- Housing of a robot's wrist: it tilts ±120° between two prongs, carries the tool's reducer and encloses a greased pair of mitre gears.
- Origin at the wrist centre, x to the tool, y along the tilt axis, z up.
- Prongs: inner faces at y = ±45, rough within 1.5. The forearm begins 78 mm behind the centre.
- Tilt reducer, from -y: body 62 across as far as y = -29; output 46 across with its face at y = -26, eight M3 on 36.
- Trunnion, from +y: flange 64 across, seat at y = 37, six M3 on 57.
- Tool reducer: flange seat at x = 64, body 62 across and 10 deep behind it, twelve M3 on 72.
- Gears: one on x, one on y, backs 23 from the centre, 26.4 across.
- A 4 mm zeroing pin enters from -y at x = -31, z = 31.
- Peak torque 43 N m in tilt, 33 N m at the tool. 300 a year.

Three fits on two crossing axes must meet in one point, and the gears' mesh depends on it. That favours a solid block milled in five set-ups over a casting. I use 6061-T6, anodised blue.

The outside is a barrel 96 across and 84 wide, which leaves 3 mm to each rough prong, joined by a 6 mm fillet to a round nose of 82. The barrel's rim has room for the zeroing hole.

From -y a pocket of 64 clears the tilt reducer and ends in a 46 mm pilot. A 7 mm wall remains, and eight M3 screws go through it from the gear side: 8 × 3500 N × 0.12 × 0.018 m = 60 N m of friction, against 43. The gear room is 45 across, wide enough for those heads. A 30 mm way from the front lets the second gear in.

Grease enters by an M6 nipple on top. An M8 plug underneath relieves it and doubles as a sight hole on the mesh.

CAD program (FreeCAD, mm):

```python
"""Wrist body."""

import math

import FreeCAD as App
import Part
from FreeCAD import Vector


def circle_of(pcd, count, start=0, centre=(0, 0)):
    turns = [math.radians(start + 360 * k / count) for k in range(count)]
    return [(centre[0] + pcd / 2 * math.cos(t), centre[1] + pcd / 2 * math.sin(t)) for t in turns]


LEAD = 0.5  # lead-in chamfer of seats
PITCH = {3: 0.5, 6: 1, 8: 1.25}
CLEAR = {3: 3.4}
REDUCER = {
    "J5": {
        "flange": (79, 6),  # diameter, thickness
        "body": 62,
        "height": 32,  # output face
        "output": 46,
        "output_bolts": (36, 8),  # circle, count
    },
    "J6": {
        "bolts": (72, 12),  # circle, count
        "body": 62,
        "depth": 10,  # body below the flange
    },
}
ZERO_GAUGE = 4
J5_ZERO_PIN = (-31, 31)
FORK_Y, LEDGE_Y = 45, 52
WRIST_R, WRIST_BLEND, J6_SEAT_X = 48, 6, 64
WRIST_Y = FORK_Y - 3  # the inner faces of the prongs stay as cast within 1.5
WRIST_NIPPLE = (34, 0)
WRIST_PLUG, WRIST_PLUG_Z = (11, 11), -45  # relief and sight hole under the mitre mesh
GEAR_ROOM, GEAR_FLOOR_Y, PINION_WAY = 45, -19, 30
WRIST_TRUNNION_Y, WRIST_TRUNNION_D, WRIST_TRUNNION_PCD = 37, 64, 57
BLACK_RING_D = 82
GREASE_NIPPLE_D = 6  # thread, major diameter
J5_FLANGE_Y = -LEDGE_Y - REDUCER["J5"]["flange"][1]
J5_OUT_Y = J5_FLANGE_Y + REDUCER["J5"]["height"]


def sign(side):
    return -1 if side[0] == "-" else 1


def spot(side, a, b, level):
    """A point seen from a side: (a, b) is (y, z) from X, (x, z) from Y and (x, y) from Z."""
    return Vector(*{"X": (level, a, b), "Y": (a, level, b), "Z": (a, b, level)}[side[-1]])


def prism(side, d, start, end, centre=(0, 0)):
    """A cylinder between two levels."""
    circle = Part.Circle(spot(side, *centre, start), spot(side, 0, 0, 1), d / 2)
    circle.XAxis = spot(side, 0.6, 0.8, 0)
    return Part.Face(Part.Wire(circle.toShape())).extrude(spot(side, 0, 0, end - start))


def spun(side, corners, centre=(0, 0)):
    """A solid of revolution through corners (radius, level)."""
    a, b = centre
    points = [spot(side, a + 0.6 * r, b + 0.8 * r, level) for r, level in corners]
    face = Part.Face(Part.makePolygon(points + points[:1]))
    solid = face.revolve(spot(side, a, b, 0), spot(side, 0, 0, 1), 360)
    if solid.Volume < 0:
        solid.reverse()
    return solid


# Machined features, entered from one side. Levels are coordinates along that side's axis.
def pocket(side, top, floor, d, centre=(0, 0)):
    return [prism(side, d, floor, top, centre)]


def seat(side, mouth, floor, d):
    k, r = sign(side), d / 2
    top = mouth + k * 0.2
    return [spun(side, [(0, floor), (r, floor), (r, mouth - k * LEAD), (r + LEAD + 0.2, top), (0, top)])]


def drilled(side, level, depth, spots, size, pilot=None, extra=0):
    """Holes with a drill point; pilot and extra are the diameter and extra depth of the hole that is drilled first."""
    k, d = sign(side), pilot or size
    floor = level - k * depth
    end, start = floor - k * extra, level + k * 1.5
    steps = [(d / 2, end), (d / 2, floor)] if extra else []
    corners = [(0, end - k * d * 0.182), *steps, (size / 2, floor), (size / 2, start), (0, start)]
    return [spun(side, corners, p) for p in spots]


def tapped(side, level, depth, spots, thread):
    return drilled(side, level, depth, spots, thread, round(thread - PITCH[thread], 1), 2.5 * PITCH[thread])


def reamed(side, level, depth, spots, d):
    return drilled(side, level, depth, spots, d, round(d - 0.2, 1), 1)


def wrist_body_cuts():
    j5, j6, flange = REDUCER["J5"], REDUCER["J6"], WRIST_TRUNNION_Y
    return [
        # room for the J5 reducer
        pocket("-Y", -WRIST_Y - 1, J5_OUT_Y - 2, j5["body"] + 2),
        # pilot of the J5 output
        seat("-Y", J5_OUT_Y - 2, J5_OUT_Y, j5["output"]),
        # output screws
        drilled("-Y", J5_OUT_Y, 8, circle_of(*j5["output_bolts"]), CLEAR[3]),
        # seat of the trunnion
        seat("+Y", WRIST_Y, flange, WRIST_TRUNNION_D),
        # gear room
        pocket("+Y", flange + 1, GEAR_FLOOR_Y, GEAR_ROOM),
        # trunnion
        tapped("+Y", flange, 8, circle_of(WRIST_TRUNNION_PCD, 6), 3),
        # pilot of the J6 reducer
        seat("+X", J6_SEAT_X, J6_SEAT_X - j6["depth"] - 1, j6["body"]),
        # way for the pinion
        pocket("+X", J6_SEAT_X - j6["depth"], 12, PINION_WAY),
        # J6 reducer
        tapped("+X", J6_SEAT_X, 10.5, circle_of(*j6["bolts"]), 3),
        # zero pin hole of J5
        reamed("-Y", -WRIST_Y, 6, [J5_ZERO_PIN], ZERO_GAUGE),
        # grease way
        drilled("+Z", BLACK_RING_D / 2, 29, [WRIST_NIPPLE], 4),
        # grease nipple
        tapped("+Z", BLACK_RING_D / 2, 7.5, [WRIST_NIPPLE], GREASE_NIPPLE_D),
        # seat of the plug
        pocket("-Z", -WRIST_R - 1, WRIST_PLUG_Z, 10, WRIST_PLUG),
        # sight hole
        drilled("-Z", WRIST_PLUG_Z, 32, [WRIST_PLUG], 6),
        # plug
        tapped("-Z", WRIST_PLUG_Z, 10.5, [WRIST_PLUG], 8),
    ]


barrel = prism("Y", 2 * WRIST_R, -WRIST_Y - 10, WRIST_Y + 10)
nose = prism("X", BLACK_RING_D, 0, J6_SEAT_X)
wrist = barrel.fuse(nose)

# The skins meet in the only edges that are neither straight nor round
meeting = [e for e in wrist.Edges if not isinstance(e.Curve, (Part.Line, Part.Circle))]
wrist = wrist.makeFillet(WRIST_BLEND, meeting)
wrist = wrist.common(prism("Y", 4 * WRIST_R, -WRIST_Y, WRIST_Y))

for tools in wrist_body_cuts():
    wrist = wrist.cut(tools)

result = wrist.Solids[0]
Part.show(result)
```
